This beam joins a walking trainer's legs, back plate and side supports; x runs forward and z up from the pivot line, y left from the middle. End plates meet it at y ±196 with M8 screws at x 12, z −34 and 25; the back plate at x −5 with M6 at y ±62, z −32 and 22; a belt plate at z 38 and −48 with M5 at x 20, y ±62. In front, two leg slides, 12 × 70 × 185 mm, centre on z −5 with rear faces at x 30 and M8 screws at y ±105 and ±155, z −28 and 18; each starts at y 6 and is set up to 70 mm outward. The back plate brings 1,350 N, and a stumble 300 N sideways 1.1 m below a slide. Ten a year.

Weight bends this beam very little: 675 N × 134 mm between back screws and ends gives about 3 MPa. The slides' guidance and the screws' threads set its shape. It is milled from 6061 at front and rear, and drilled on all six sides.

The front has a groove 70.1 mm high between lips that stand 4 mm forward, so a slide has 0.05 mm of play above and below. A stumble twists a slide with 300 × 1.1 = 330 N·m. Set fully out, it still overlaps the beam by 120 mm, so the lips take about 2.8 kN at each end of that overlap and the screws need not hold the angle by friction alone.

Three pockets, 22 mm deep, lighten the rear. They leave a 13 mm front wall for the slides' M8 threads. Between them stand two 25 mm ribs at y ±62, which give the M6 and M5 screws solid metal. The solid ends take M8 threads 19 mm deep.

The part in CadQuery (millimetres):

```python
"""Pelvis beam."""

import cadquery as cq

RIGHT, LEFT = SIDES = (-1, 1)

PITCH = {2.5: 0.45, 3: 0.5, 4: 0.7, 5: 0.8, 6: 1, 8: 1.25, 10: 1.5, 12: 1.75}
TAP_DRILL = {2.5: 2.05, 3: 2.5, 4: 3.3, 5: 4.2, 6: 5, 8: 6.8, 10: 8.5, 12: 10.2}
BEAM_REAR, BEAM_FRONT, BEAM_LIP, BEAM_Y, BEAM_LOW, BEAM_HIGH = -5, 30, 4, 196, -48, 38
BEAM_POCKETS, BEAM_POCKET_H, BEAM_POCKET_DEEP = [(-122, 94), (0, 100), (122, 94)], 68, 22
CHEEK_BOLTS = [(12, -34), (12, 25)]
SLIDE_T = 12
SLIDE_LOW = -40
SLIDE_HIGH = 30
SLIDE_MID = (SLIDE_LOW + SLIDE_HIGH) / 2
WIDTH_BOLTS = (105, 155)
WIDTH_ROWS = (-23, 23)
BACK_BOLTS = [(k * 62, z) for k in SIDES for z in (-32, 22)]
LUMBAR_HOLES = [(20, s * 62) for s in SIDES]


def drilled(mouths, points, d, depth):
    return mouths.pushPoints(points).circle(d / 2).extrude(-depth)


def tapped(mouths, points, d, depth):
    """Blind threads, drilled two pitches deeper."""
    threads = drilled(mouths, points, d, depth)
    return drilled(threads, points, TAP_DRILL[d], depth + 2 * PITCH[d])


beam = cq.Workplane("XY", origin=(BEAM_REAR, 0, BEAM_LOW)).box(
    BEAM_FRONT + BEAM_LIP - BEAM_REAR, 2 * BEAM_Y, BEAM_HIGH - BEAM_LOW, centered=(False, True, False)
)
slide = cq.Workplane("XY", origin=(BEAM_FRONT, 0, SLIDE_LOW - 0.05)).box(
    SLIDE_T, 2 * BEAM_Y, SLIDE_HIGH - SLIDE_LOW + 0.1, centered=(False, True, False)
)
beam = beam.cut(slide)

for y, length in BEAM_POCKETS:
    pocket = (
        cq.Workplane("YZ", origin=(BEAM_REAR, y, SLIDE_MID))
        .rect(length, BEAM_POCKET_H)
        .extrude(BEAM_POCKET_DEEP)
        .edges("|X")
        .fillet(10)
    )
    beam = beam.cut(pocket)

cheek_holes = tapped(cq.Workplane("XZ", origin=(0, -BEAM_Y, 0)), CHEEK_BOLTS, 8, 19)
beam = beam.cut(cheek_holes).cut(cheek_holes.mirror("XZ"))

width_points = [(k * y, SLIDE_MID + row) for k in SIDES for y in WIDTH_BOLTS for row in WIDTH_ROWS]
beam = beam.cut(drilled(cq.Workplane("YZ", origin=(BEAM_FRONT, 0, 0)), width_points, 8, BEAM_FRONT - BEAM_REAR))

back_points = [(z, y) for y, z in BACK_BOLTS]
beam = beam.cut(tapped(cq.Workplane("ZY", origin=(BEAM_REAR, 0, 0)), back_points, 6, 13))

lumbar_holes = tapped(cq.Workplane("XY", origin=(0, 0, BEAM_HIGH)), LUMBAR_HOLES, 5, 15)
beam = beam.cut(lumbar_holes).cut(lumbar_holes.mirror("XY", (0, 0, (BEAM_LOW + BEAM_HIGH) / 2)))

result = beam
```
